To tension a belt, a 200 W servo must slide ±1.5 mm sideways and then be locked, and this piece carries it, 400 a year, in dry rooms. Taking the motor's axis (y, z) and the face of the fixed plate behind (x) as datum, the motor's flange comes up to x 0 through an opening 64 mm wide and 62 mm high, with a 50 mm pilot 3 mm long and four M5 screws on a 70 mm circle at 45°; the fixed plate is tapped M4 at y −40, z ±20 and y 38.5, z ±13, and on the same face stand four M3 screw heads, 5.5 mm across and 3 mm high, at y ±38, z ±32. A jack screw at x 4, z 5 pushes toward +y from a block that ends at y −50.5, a case wall stands at y 46 until its screws draw it in to y 45.7, the pulley's 42 mm flange begins at x 14 over a 28 mm hub, and the belt pulls 130 N at x 24 with up to 2.2 N m on the shaft.

Sliding and locking on a flat face suggests a plain plate with slots. It is 8 mm of 6061-T6, milled in two set-ups, which gives the M5 motor screws 8 mm of thread.

A 50.03 mm bore centres the pilot and runs right through, so the pulley's hub can reach into it and the belt stays close to the motor.

Four slots, 4.5 mm wide, allow the 1.5 mm each way. The outer two are open forks: closed, they would leave only 1.75 mm of metal at the edge. That edge, at y 44, stays 0.2 mm off the drawn-in case wall when the motor is 1.5 mm out.

On the other side the plate ends in a straight edge at y −48, which the jack screw meets at mid-thickness. Above and below the bore 6 mm of metal remains, and the outline tapers in toward both ends to pass the M3 heads, the nearest of which stay 0.5 mm off when the motor is 1.5 mm in.

The model, in CadQuery:

```python
"""Motor plate."""

import cadquery as cq

MOTOR_PILOT_D = 50
MOTOR_CIRCLE = 70
MOTOR_SCREW_D = 5
MOTOR_SHIFT = (-1.5, 1.5)  # to slide the belt on, to tension it
MOTOR_PLATE_T, MOTOR_PLATE_R = 8, 3
MOTOR_PLATE_HALF = [(44, 22), (29, 31), (-29, 31), (-48, 25)]
LOCK_HOLES = [(-40, -20), (-40, 20), (38.5, -13), (38.5, 13)]  # from the motor's axis
CLEARANCE = {2: 2.4, 3: 3.4, 4: 4.5, 5: 5.5, 6: 6.6}
EDGE, LEAD_IN = 0.3, 0.5  # at small holes; at bores and spigots

MOTOR_SEAT_D = MOTOR_PILOT_D + 0.03
LOCK_SLOTS = [((y - MOTOR_SHIFT[1], z), (y - MOTOR_SHIFT[0] + (5 if y > 0 else 0), z)) for y, z in LOCK_HOLES]  # the outer two are forks

plate = (
    cq.Workplane("YZ")
    .polyline(MOTOR_PLATE_HALF + [(y, -z) for y, z in reversed(MOTOR_PLATE_HALF)])
    .close()
    .extrude(MOTOR_PLATE_T)
    .edges("|X")
    .fillet(MOTOR_PLATE_R)
    .faces("<X")
    .workplane(origin=(0, 0, 0))
    .cskHole(MOTOR_SEAT_D, MOTOR_SEAT_D + 2 * LEAD_IN, 90)
    .faces("<X")
    .workplane(origin=(0, 0, 0))
    .polarArray(MOTOR_CIRCLE / 2, 45, 360, 4)
    .cskHole(MOTOR_SCREW_D, MOTOR_SCREW_D + 2 * EDGE, 90)
)

for (y0, z), (y1, _) in LOCK_SLOTS:
    slot = (
        cq.Workplane("YZ")
        .center((y0 + y1) / 2, z)
        .slot2D(y1 - y0 + CLEARANCE[4], CLEARANCE[4])
        .extrude(MOTOR_PLATE_T)
    )
    plate = plate.cut(slot)

result = plate
```
